- Front half of the left hinge on a pair of spectacles. It must hold the side at any angle by friction and stop it when open.
- Datum: the hinge screw's axis, vertical, at mid-height of the other half's leaf.
- Other half: a leaf 0.97 mm thick with a barrel 2.8 mm across, swinging 92.8°. Its stop face meets this part in the plane of the axis, over an area centred about 2.7 mm outboard.
- Wire from the front: 1.1 mm hard spring wire, running fore and aft 2.2 mm outboard. It ends 2.4 mm ahead of the axis, with flats top and bottom near the end. Heat would soften it.
- Screw: M1.4 x 0.3, 3 mm under its 2 mm head, put in from above.
- Load: 0.6 N outward, 95 mm behind the axis.
- Sweat; 500 test cycles without seizing.
- 20,000 a year.

Friction needs a clamp that the screw can tighten, so the leaf runs between two unequal ears. The upper is only 0.6 mm thick, with a plain 1.5 mm hole, and the screw draws it down onto the leaf. The lower is 1.6 mm and tapped; the screw enters it by 1.4 mm, or 4.7 threads.

The slot is 1.0 mm high, 0.03 mm more than the leaf. It is sawn in a straight pass at 45°, 3 mm wide, which clears the 2.8 mm barrel.

A round shank carries the wire in a socket 1.15 mm across and 2.5 mm deep, crimped cold. The shank's rear face is the open stop. At about 2.7 mm from the screw it takes 0.6 × 95 / 2.7 = 21 N. The shank tapers from 2.7 to 2.3 mm, which still leaves over 0.5 mm of wall for moulding.

The part is metal injection moulded in 316, then sawn, drilled and tapped. Chrome plating keeps it from galling on the leaf.

CAD program (OpenSCAD, mm):

```openscad
// Left fork.

$fn = 96;

SCREW_D = 1.4;
SCREW_PLAY = 0.1;
SOCKET_PLAY = 0.05;
BLUE_D = 1.1;
HINGE_OFFSET = 2.2;
BARREL_D = 2.8;
BARREL_ROOM = 3.0;
// the screw draws the thin ear onto the leaf
UPPER_EAR = 0.6;
SLOT_H = 1.0;
LOWER_EAR = 1.6;
SHOULDER = 45;
FORK_TOP = SLOT_H / 2 + UPPER_EAR;
SHANK_D = 2.7;
SHANK_NOSE_D = 2.3;
SHANK_NOSE_R = 0.4;
SHANK_L = 4.6;
HINGE_SOCKET = 2.5;

eps = 0.01;

// A barrel about y, with a shank along z whose socket takes a wire. The shank's butt at z = 0 is the open stop.
module hinge_half(wire_d, top, height) {
    bore = (wire_d + SOCKET_PLAY) / 2;
    floor_z = SHANK_L - HINGE_SOCKET;
    taper = atan2((SHANK_D - SHANK_NOSE_D) / 2, SHANK_L * 2 / 3);
    nose_x = SHANK_NOSE_D / 2 - SHANK_NOSE_R * (1 - sin(taper)) / cos(taper);
    nose_z = SHANK_L - SHANK_NOSE_R;
    steps = 24;
    nose = [
        for (i = [0 : steps])
            let (a = taper + (90 - taper) * i / steps)
            [nose_x + SHANK_NOSE_R * cos(a), nose_z + SHANK_NOSE_R * sin(a)]
    ];

    // shank
    translate([HINGE_OFFSET, 0, 0])
        rotate_extrude()
            polygon(concat(
                [[0, 0], [SHANK_D / 2, 0], [SHANK_D / 2, SHANK_L / 3]],
                nose,
                [[bore, SHANK_L], [bore, floor_z], [0, floor_z]]
            ));

    // barrel
    translate([0, top, 0])
        rotate([90, 0, 0])
            linear_extrude(height) {
                circle(d = BARREL_D);
                square([HINGE_OFFSET, BARREL_D / 2]);
            }
}

// The room for the barrel of the other half.
module barrel_room(height) {
    rotate([0, SHOULDER, 0])
        cube([BARREL_ROOM, height, BARREL_ROOM], center = true);
}

module fork_blank(slot) {
    difference() {
        hinge_half(BLUE_D, FORK_TOP, UPPER_EAR + SLOT_H + LOWER_EAR);
        barrel_room(slot);
    }
}

module fork() {
    difference() {
        fork_blank(SLOT_H);
        // plain upper ear, tapped lower ear
        translate([0, FORK_TOP + eps, 0])
            rotate([90, 0, 0]) {
                cylinder(d = SCREW_D, h = UPPER_EAR + SLOT_H + LOWER_EAR + 2 * eps);
                cylinder(d = SCREW_D + SCREW_PLAY, h = FORK_TOP + eps);
            }
    }
}

fork();
```
